A cart-towing robot's arm swivels freely while a cart is on. Without one, a spring-applied caliper holds the arm still, and needs a disc to grip.

- The caliper is made for a disc of 120 mm diameter. Its slot is 4.6 mm wide and reaches inward to 46 mm from the axis. It holds 15 Nm.
- The shaft is 25 mm with two flats 21 mm apart. The flats cover all but the lowest 0.5 mm of the disc's place.
- The disc is clamped between a 32 mm spacer above and a 37 mm washer below.
- It turns by hand speed only, 90° each way, so heat does not matter.
- Dry indoor air; the arm is wired and serviced by hand close by.

We need 300 a year.

Holding is all this disc does, so a flat laser-cut blank of 4 mm S235 will serve: 120 mm across, tumbled to take the edge off for hands, and zinc plated. It leaves 0.3 mm on each side in the caliper's slot.

The torque leaves through the shaft's flats. The hole is a 25.2 mm circle cut by two flats 21.2 mm apart, which slides on with 0.1 mm a side. Should the clamping slip, 15 Nm presses on half of each flat with about 15 / (2 × 0.0045) = 1.7 kN. Over 6.8 × 3.5 mm that is 70 MPa, so the disc needs no separate hub or key.

Six 14 mm holes on a 32 mm radius take out about 30 g. They lie between 25 and 39 mm from the axis, clear of the washer, which ends at 18.5 mm, and of the caliper, which begins at 46 mm.

The part in build123d (millimetres):

```python
"""Brake disc."""

from build123d import *

XY = Plane.XY
SHAFT_D = 25
SHAFT_FLATS = 21
DISC_D = 120
DISC_T = 4


def rod(d, plane, start, end, at=((0, 0),), mode=Mode.ADD):
    """Round bosses square to plane, from start to end, at points of that plane."""
    axis = Vector(*(abs(v) for v in plane.z_dir))
    add([Solid.make_cylinder(d / 2, abs(end - start), Plane(plane.from_local_coords((u, v)) + axis * min(start, end), z_dir=axis)) for u, v in at], mode=mode)


with BuildPart() as part:
    rod(DISC_D, XY, 0, DISC_T)
    with BuildSketch():
        Circle(SHAFT_D / 2 + 0.1)
        Rectangle(SHAFT_FLATS + 0.2, 30, mode=Mode.INTERSECT)
        with PolarLocations(32, 6):
            Circle(7)
    extrude(amount=DISC_T, mode=Mode.SUBTRACT)

result = part.part
```
